Hold two M8 × 1 proximity switches over the path of a turning steel arm, so that the steering stops by itself before it reaches its hard stops.

Everything is measured from the steering axis, with 0° to the rear, and up from the fixed carrier plate. The switches belong at radius 104, ±97°, with their tips at 18; the arm's top is at 17, and the gap must be adjustable. Two fixed M8 stop bolts stand at radius 114, ±105°, on sleeves whose tops are at 20. Turning bolt heads sweep out to radius 89, up to height 25. The steering servo's round body begins 131 from the axis at 90°, the steering encoder's 133 from it at −90°. The switches weigh 14 g each, and the drive shakes. Build rate: 150 tractors a year.

The stop bolts are close to both switches, so one part under both bolts can't turn, as a small bracket on a single bolt could. It runs round the front, where the bolts are 150° apart; round the rear it would be 210°.

It is a flat arc of 4 mm S235, laser cut, tumbled and zinc plated. Its middle radius is 109 and its width 30, so it spans radius 94 to 124. That leaves 5 mm to the turning bolt heads inside. Outside, the nearest thing is the servo, 9 from the arc's rounded end.

Two 9 mm holes take the stop bolts. Two holes threaded M8 × 1 take the switches, so turning a switch sets its gap, and a thin nut locks it.

CAD program (build123d, mm):

```python
"""Limit bracket. Both stop bolts hold it, round the front of the steering axis.

The origin lies on that axis, at the bracket's underside, 20 above the carrier plate; x runs to the rear.
"""

import math
from build123d import *

CLEAR = {3: 3.4, 4: 4.5, 5: 5.5, 6: 6.6, 8: 9, 10: 11, 16: 17.5}  # ISO 273 medium


def sin(angle):
    return math.sin(math.radians(angle))


def cos(angle):
    return math.cos(math.radians(angle))


def polar(radius, angles):
    return [(radius * cos(a), radius * sin(a)) for a in angles]


def both(size, middle=0):
    return (middle - size, middle + size)


RING_CIRCLE = 114
STOP_ANGLE = 105
LIMIT_ANGLE = 97
STOP_BOLTS, LIMIT_SWITCHES = polar(RING_CIRCLE, both(STOP_ANGLE)), polar(104, both(LIMIT_ANGLE))


def holes(d, points):
    with Locations(*points):
        Circle(d / 2, mode=Mode.SUBTRACT)


with BuildPart() as bracket:
    with BuildSketch():
        SlotArc(Edge.make_circle(RING_CIRCLE - 5, start_angle=LIMIT_ANGLE, end_angle=360 - LIMIT_ANGLE), 30)
        holes(CLEAR[8], STOP_BOLTS)
        holes(8, LIMIT_SWITCHES)
    extrude(amount=4)

result = bracket.part
```
